- Seats a magnetic position switch on a round air cylinder, and lets the fitter set it along the tube.
- Datum: the tube's axis. The tube is 20.3 mm outside.
- Switch: 22.3 long. Its foot is 6.8 wide for 0.5 mm, tapers to 5.2 at 1.9 above the base, then runs nearly straight up. An M2 screw near its rear end pushes down, to jam it upward.
- The switch's base should lie no more than 12.5 from the axis, and the magnet's field must pass.
- A band of stainless steel 304, practically non-magnetic, 5.0 wide and 0.4 thick, goes round tube and bracket, under the switch.
- About 3 mm of fine setting is wanted.
- Oil mist; tugs on the cord. Room: 12 wide, 30 long.
- 2,000 a year, and more for other cylinders.

The same section runs along the whole piece, and other cylinders share it, so a die pays. Bars are extruded in 6061, which is non-magnetic, then sawn to 25.4 mm and notched.

The underside is a saddle of the tube's own radius, 10.16. The channel's floor lies at 11.7, which leaves 1.5 mm of metal above the tube.

The channel is 7.2 wide at the floor and 5.6 at the mouth, 0.2 a side more than the switch. The switch slides freely until its screw lifts it 0.3 and wedges it under the flanks. The length leaves 3.1 mm for setting.

A notch 6.3 wide, 3.6 from the front, takes the band. Its floor is at 11.15, so the band's top lies at 11.55, below the channel's floor, and the switch passes over it. The screw lands well behind the notch.

The part in CadQuery (millimetres):

```python
"""Switch bracket."""

import cadquery as cq

IN = 25.4
TUBE_D = 0.8 * IN
BRACKET_W, BRACKET_L, BRACKET_TOP, BRACKET_FLOOR, BRACKET_R = 10.0, IN, 14.3, 11.7, 0.4
NOTCH_AT, NOTCH_W, NOTCH_FLOOR = 3.6, 6.3, 11.15
SWITCH_LIFT, SWITCH_PLAY = 0.3, 0.2  # room under and beside it in the channel
DOVETAIL = [(3.4, 0.5), (2.6, 1.9)]  # the flank that the screw jacks against the bracket


def mirrored(half):
    """A symmetric outline from the points of its right half."""
    return [*half, *((-x, y) for x, y in reversed(half))]


def bracket_body():
    """A saddle for the tube under a dovetail channel, with room beside the switch's flanks."""
    (wide, low), (narrow, high) = DOVETAIL
    base, rise = BRACKET_FLOOR + SWITCH_LIFT, SWITCH_PLAY * (high - low) / (wide - narrow)
    channel = [(wide + SWITCH_PLAY, BRACKET_FLOOR), (wide + SWITCH_PLAY, base + low - rise), (narrow + SWITCH_PLAY, base + high - rise), (narrow + SWITCH_PLAY, BRACKET_TOP)]
    return (
        cq.Workplane("XY")
        .box(BRACKET_W, BRACKET_TOP, BRACKET_L, centered=(True, False, False))
        .cut(cq.Workplane("XY").circle(TUBE_D / 2).extrude(BRACKET_L))
        .cut(cq.Workplane("XY").polyline(mirrored(channel)).close().extrude(BRACKET_L))
        .edges("|Z")
        .edges("<Y or >Y")
        .fillet(BRACKET_R)
    )


notch = (
    cq.Workplane("XY")
    .box(BRACKET_W, BRACKET_TOP, NOTCH_W, centered=(True, False, False))
    .translate((0, NOTCH_FLOOR, NOTCH_AT))
)

result = bracket_body().cut(notch)
```
